The gear room of a robot's forearm drive is filled with grease through a threaded hole, which an M8 socket screw then plugs. A plate under the screw's head covers the face round the hole.

- Thread: M8, 26 mm deep, in a flat machined face. The screw is 20 mm long and should hold in at least 12 mm of thread.
- Cover the face at least 10 mm all round the hole's centre.
- Below the hole stands a round reducer case, 71 mm in radius, whose axis is 84 mm from the hole. It rises past the plate and must not be touched.
- The raised face round the hole ends 20 mm above the hole's centre. Below, the flat ends 12 mm from the centre at a straight, level step that stands 2 mm higher; the plate must lie clear of it.
- Only the screw's clamping force acts. Workshop air, grease, occasional coolant.
- 300 a year.

The reducer case leaves 84 − 71 = 13 mm below the hole. The plate's lower edge is straight and lies 11 mm below the centre, which clears the case by 2 mm and the step by 1 mm. The screw's play in its hole can take 0.5 mm of either. Above, where there is room, the outline is an arc of 14 mm radius that reaches 18 mm up. Two small corners of 3 mm radius join arc and edge.

The thickness follows from the screw: 20 mm less 6 mm of plate leaves 14 mm in the thread.

It is a flat piece with one hole, so it is laser-cut from 5052 sheet, which resists coolant, then tumbled to take off the edges. The hole is 9 mm, a normal clearance for M8. The plate needn't be located more exactly than that, since the fitter holds its straight edge level while the screw is tightened.

CAD program (CadQuery, mm):

```python
"""Filler plate."""

import math
import cadquery as cq

CLEARANCE = {3: 3.4, 4: 4.5, 5: 5.5, 6: 6.6, 8: 9, 10: 11, 16: 18}

FILLER_PLATE, FILLER_PLATE_THICK = [(15, -8, 3), (0, 4, 14), (-15, -8, 3)], 6

(x, y, r), (top_x, top_y, top_r), _ = FILLER_PLATE

# The outward direction of the straight run between the right corner and the top arc
way = math.atan2(top_y - y, top_x - x) - math.acos((r - top_r) / math.dist((x, y), (top_x, top_y)))
low = (x + r * math.cos(way), y + r * math.sin(way))
high = (top_x + top_r * math.cos(way), top_y + top_r * math.sin(way))

result = (
    cq.Workplane("XY")
    .moveTo(-x, y - r)
    .lineTo(x, y - r)
    .tangentArcPoint(low, relative=False)
    .lineTo(*high)
    .threePointArc((top_x, top_y + top_r), (-high[0], high[1]))
    .lineTo(-low[0], low[1])
    .tangentArcPoint((-x, y - r), relative=False)
    .close()
    .extrude(FILLER_PLATE_THICK)
    .faces(">Z")
    .workplane(origin=(0, 0, 0))
    .hole(CLEARANCE[8])
)
```
